Three 24 V contactors stand side by side, and current has to pass from each one to the next. Design the connection for one such gap. Datum: the centre of the first terminal.

- Terminals: flat round faces 20 in diameter with M8 threads, at the same height, 32 apart.
- On the far side of each terminal, 15 away, stands an insulating rib 3 thick. Beyond it is a terminal of other potential.
- An M8 × 20 screw holds each end; the thread is 19 deep. In one of the two gaps, a cable lug 3.5 thick also goes under one screw, and the bar also feeds a wire 5 in diameter to the 25 A control fuse.
- Current: 200 A continuous.
- Chilled, damp air, with vibration from travel.
- Two in each vehicle, 90 a year.

At 200 A and only 32 mm, a cable with two lugs would not fit, so a short solid bar is the natural choice. I make it of copper, 20 wide to match the terminal faces and 4.8 thick. That is 95 mm² and 2.1 A/mm². At the 9 mm holes about half the width is left, but there the current is already going down into the terminal.

The bar runs 11 past each hole centre. The insulating rib's near face is 13.5 away, so 2.5 stays free, and the bar cannot reach the terminal beyond. The 9 mm holes give the M8 screws some play, since two separate contactors never stand exactly at pitch.

With the bar and a lug under its head, a 20 mm screw still has 11.7 in the thread. The control fuse's wire gets an M8 ring terminal under the other screw of that bar, so it needs no hole of its own; with a terminal 1 thick, 14.2 of that screw is in the thread. The bar is laser-cut with 3 mm corners and left bare. Its contact faces are cleaned and greased before assembly, because copper tarnishes in damp air and the joint would warm up.

The part in CadQuery (millimetres):

```python
"""Link bar."""

import cadquery as cq

T5 = 4.76
CLEAR = {3: 3.4, 4: 4.5, 5: 5.5, 6: 6.6, 8: 9, 10: 11, 16: 17.5}

BAR_W = 20
POLE = 15
CONTACTOR_PITCH = 62


def make_link_bar():
    """From one contactor to the next."""
    span = CONTACTOR_PITCH - 2 * POLE
    bar = (
        cq.Workplane("XY")
        .center(span / 2, 0)
        .rect(span + 2 * 11, BAR_W)
        .extrude(T5)
        .edges("|Z")
        .fillet(3)
    )
    holes = (
        cq.Workplane("XY")
        .pushPoints([(0, 0), (span, 0)])
        .circle(CLEAR[8] / 2)
        .extrude(T5)
    )
    return bar.cut(holes)


result = make_link_bar()
```
